This is the link between shoulder and elbow of a rover's sampling arm, whose two level, parallel joint axes lie 280 mm apart. From the shoulder axis, the sockets that hold its ends have a bore of 22.2 mm with glue room included, bottoms at 32 and 248 mm and mouths at 56 and 224, and each is crossed by a 3.5 mm spring pin parallel to the joint axes, at 44 and 236. The shoulder drive can bend it with 18 N m at its peak, cables are tied round its outside, it works in dry dust, and we need two a year.

The sockets fix the outside at 22 mm and the length at 216, so the wall and the material are what is left to choose. Every gram here loads the shoulder motor.

A 1 mm wall in 6061 gives a section modulus of 331 mm³. The drive's full 18 N m then makes 54 MPa, well under yield, and the tube weighs about 38 g. Steel of the same size would weigh nearly three times as much for strength that isn't needed.

It is sawn from stock tube. Both 3.5 mm holes, 12 mm from the ends, are drilled in one jig, because they set the two joint axes parallel. They run along those axes, so they lie on the neutral line when the arm's weight bends the tube. The glue carries the load and the pins keep the angle.

Black anodising protects the surface where the cable ties rub.

The model, in CadQuery:

```python
"""Upper arm tube.

z runs along it from its shoulder end, which lies 32 mm from the shoulder axis; y is parallel to the joint axes.
"""

import cadquery as cq

UPPER_ARM = 280
ARM_TUBE = 22
ARM_TUBE_WALL = 1
SOCKET_END = 56
SOCKET_DEPTH = 24
CROSS_PIN = 3.5

link = UPPER_ARM

length = link - 2 * (SOCKET_END - SOCKET_DEPTH)
tube = (
    cq.Workplane("XY")
    .circle(ARM_TUBE / 2)
    .circle(ARM_TUBE / 2 - ARM_TUBE_WALL)
    .extrude(length)
)
cross_pins = (
    cq.Workplane("XZ")
    .pushPoints([(0, z) for z in (SOCKET_DEPTH / 2, length - SOCKET_DEPTH / 2)])
    .circle(CROSS_PIN / 2)
    .extrude(ARM_TUBE, both=True)
)

result = tube.cut(cross_pins)
```
